The scanner's rotary drive stands at the front of the crawler's deck on two upright supports, 86 mm apart. This is the support, the same for both sides.

Datum: the deck's top, at the drive's rear face.
- **Drive:** M5 screws come through it from the front, 94 and 150 mm up.
- **Deck:** M5 screws come from below, 18 and 102 mm behind the datum.
- **Bearing block:** it stands in line with the support from 2 mm behind the datum forward, and is 46 mm high.
- **Beside the support's middle plane:** moving parts pass 7.5 mm outboard, and a fixed flange ends 8 mm inboard.
- **Above:** a folded linkage hangs down to 170 mm.

The drive's peak torque of 55 N m and the 14 kg of drive and scanner load each support with about 710 N, up or down. Forty a year.

All the screws enter edges, so a flat plate does the job. Its thickness is set between the M5 threads and the neighbours. At 8 mm there is 1.5 mm of metal each side of a thread and 3.5 mm to the moving parts.

The plate is 120 mm long and 160 mm high, which carries the upper screw and stays under the linkage. Its front edge steps back by 2.5 mm up to 48 mm, so it clears the bearing block by 0.5 mm and still meets the drive above it.

Pulled up with 710 N at the front, the plate tips about its rear end. The front foot screw then takes at most 710 × 120 / 102 = 835 N, which is little for M5.

Five 34 mm holes save about 100 g and stay 10 mm clear of every thread. The laser cuts outline and holes. The edge threads follow in a jig, then paint.

The part in CadQuery (millimetres):

```python
"""Tower cheek."""

import cadquery as cq


def grid(xs, ys, zs):
    return [(x, y, z) for x in xs for y in ys for z in zs]


def both(v):
    return (-v, v)


PIPE_R = 350
PIPE_WALL = 10
AXIS_Z = PIPE_R + PIPE_WALL
PITCH = {2.5: 0.45, 3: 0.5, 4: 0.7, 5: 0.8, 6: 1, 8: 1.25, 10: 1.5, 12: 1.5, 14: 1.5, 16: 1.5, 20: 1.5}
PEDESTAL_Y = 184
PEDESTAL = (60, 26, 46)
DECK_Z = 238
TOWER_X, TOWER_T, TOWER_Y, TOWER_H, TOWER_FEET = 43, 8, (66, 186), 160, (84, 168)
TOWER_SCREWS = grid(both(TOWER_X), [0], both(28))


def tapped(m, points, plane):
    """Tapped holes to cut, running from points of a plane along its normal."""
    depth, core = round(2.1 * m, 1), m - PITCH[m]
    spots = cq.Workplane(plane).pushPoints(points)
    return spots.circle(m / 2).extrude(depth).union(spots.circle(core / 2).extrude(depth + 2 * PITCH[m]))


rear, toe, front = TOWER_Y[0] - TOWER_Y[1], PEDESTAL_Y - TOWER_Y[1] - 0.5, 0

cheek = (
    cq.Workplane("YZ")
    .polyline([
        (rear, 0),
        (toe, 0),
        (toe, PEDESTAL[2] + 2),
        (front, PEDESTAL[2] + 8),
        (front, TOWER_H),
        (rear + 30, TOWER_H),
        (rear, TOWER_H - 50),
    ])
    .close()
    .extrude(TOWER_T / 2, both=True)
)
for y, z, radius in [(toe, PEDESTAL[2] + 2, 6), (rear + 30, TOWER_H, 10), (rear, TOWER_H - 50, 20)]:
    cheek = cheek.edges(cq.selectors.NearestToPointSelector((0, y, z))).fillet(radius)

windows = (
    cq.Workplane("YZ")
    .pushPoints([(y, z) for y in (-86, -40) for z in (42, 88)] + [(-52, 130)])
    .circle(34 / 2)
    .extrude(TOWER_T, both=True)
)

result = (
    cheek.cut(windows)
    .cut(tapped(5, [(0, y - TOWER_Y[1]) for y in TOWER_FEET], "XY"))
    .cut(tapped(5, [(0, AXIS_Z - DECK_Z + z) for x, _, z in TOWER_SCREWS if x > 0], "XZ"))
)
```
